A carriage that brings food boxes to a cooking robot is driven along a straight rail. This part is the toothed member on the carriage.

Datum: middle of the carriage plate's top face; y along the travel, z up.

- Mating pinion: module 1, 20 teeth, 20° pressure angle, 10 mm face width, axis 19 mm above the plate.
- Seen from the carriage, the pinion's axis moves from y −162 to y +68 mm.
- The plate ends at y ±41.5 mm. Three M3 screws come up through it at y −34, 0 and 34, in line with the pinion's middle.
- Drive force up to 34 N either way. The teeth may give way by 0.2 mm at most.
- Some water and sauce get into this space.
- 600 pieces a year.

The pinion's path sets the length: from y −169 to 74.5, so the bar runs 6.5 to 7 mm past the pinion's axis at each end of travel. The axis height of 19 mm less the pinion's 10 mm pitch radius puts the pitch line at 9 mm, and a 10 mm square bar gives just that with module 1 teeth.

One end overhangs the plate by 127.5 mm. The teeth push down there with 34 × tan 20° = 12 N, 120 mm out. The 7.75 mm of bar under the roots bends by about 0.1 mm, so no support is needed.

The M3 holes are tapped 5 mm deep and drilled 6, which leaves 1.75 mm of steel under the tooth roots at full diameter.

Water rules out plain steel. 303 resists it and cuts cleanly, so the bar is sawn, toothed and tapped. Salty sauce that dries on it can pit it, but 34 N puts only about 8 MPa on the root of a tooth, so shallow pits do no harm.

The part in build123d (millimetres):

```python
"""Rack. x = 0 is the bar's middle, 22.5 mm to the +x side of the carriage plate's middle; y and z start at the brief's datum."""

from math import acos, pi, radians, sin, tan
from build123d import *

PITCH = {2.5: 0.45, 3: 0.5, 4: 0.7, 8: 1.25}
MODULE = 1
BACKLASH = 0.12
STATION = 4
BOX_Y = {"wide": 103, "narrow": 28}
ROW_Y = STATION - BOX_Y["narrow"]
RACK = 10
RACK_Y = (-169, 74.5)
RACK_SCREWS = (-34, 0, 34)
RACK_THREAD = 5
RACK_DRILLED = 6
PINION_Y = ROW_Y - 19
X, Y, Z = Vector(1, 0, 0), Vector(0, 1, 0), Vector(0, 0, 1)
CUT = Mode.SUBTRACT


def outline(*corners):
    """A sketch from its corners (u, v); a third number rounds the corner to that radius."""
    points, ends, edges = [Vector(*c[:2]) for c in corners], [], []
    for k, corner in enumerate(corners):
        here = points[k]
        a, b = (points[k - 1] - here).normalized(), (points[(k + 1) % len(points)] - here).normalized()
        radius, half = corner[2] if len(corner) > 2 else 0, acos(max(-1, min(1, a.dot(b)))) / 2
        ends.append((here + a * radius / tan(half), here + b * radius / tan(half)))
        if radius:
            edges.append(Edge.make_three_point_arc(ends[k][0], here + (a + b).normalized() * (radius / sin(half) - radius), ends[k][1]))
    edges += [Edge.make_line(ends[k - 1][1], ends[k][0]) for k in range(len(ends)) if (ends[k - 1][1] - ends[k][0]).length > 1e-6]
    face = Face(Wire.combine(edges)[0])
    return face if face.normal_at().Z > 0 else -face


def rectangle(u0, u1, v0, v1, r=0):
    return outline((u0, v0, r), (u1, v0, r), (u1, v1, r), (u0, v1, r))


def prism(sketch, axis, a, b, mode=Mode.ADD):
    """Extrudes a sketch along an axis from a to b. Its u, v are y, z along x; x, z along y; x, y along z."""
    plane = {"x": Plane.YZ.offset(a), "y": Plane.XZ.offset(-a), "z": Plane.XY.offset(a)}[axis]
    faces = [plane * face for one in (sketch if isinstance(sketch, list) else [sketch]) for face in one.faces()]
    return extrude(faces, amount=b - a, dir={"x": X, "y": Y, "z": Z}[axis], mode=mode)


def rounds(d, axis, a, b, places=((0, 0),), mode=Mode.ADD):
    prism([Pos(u, v) * Face(Wire.make_circle(d / 2)) for u, v in places], axis, a, b, mode)


def holes(d, axis, a, b, places=((0, 0),)):
    rounds(d, axis, a, b, places, CUT)


RACK_GAPS = [y for k in range(-60, 60) if RACK_Y[0] + 2 < (y := PINION_Y - ROW_Y + k * pi * MODULE) < RACK_Y[1] - 2]


def make_rack():
    wide, narrow = ((pi * MODULE / 2 + BACKLASH) / 2 + depth * MODULE * tan(radians(20)) for depth in (1, -1.25))
    root = RACK - 2.25 * MODULE
    with BuildPart() as part:
        prism(rectangle(*RACK_Y, 0, RACK), "x", -RACK / 2, RACK / 2)
        prism([outline((y - wide, RACK), (y - narrow, root), (y + narrow, root), (y + wide, RACK)) for y in RACK_GAPS], "x", -RACK / 2, RACK / 2, CUT)
        holes(3, "z", 0, RACK_THREAD, [(0, y) for y in RACK_SCREWS])
        holes(3 - PITCH[3], "z", 0, RACK_DRILLED, [(0, y) for y in RACK_SCREWS])
    return part.part


result = make_rack()
```
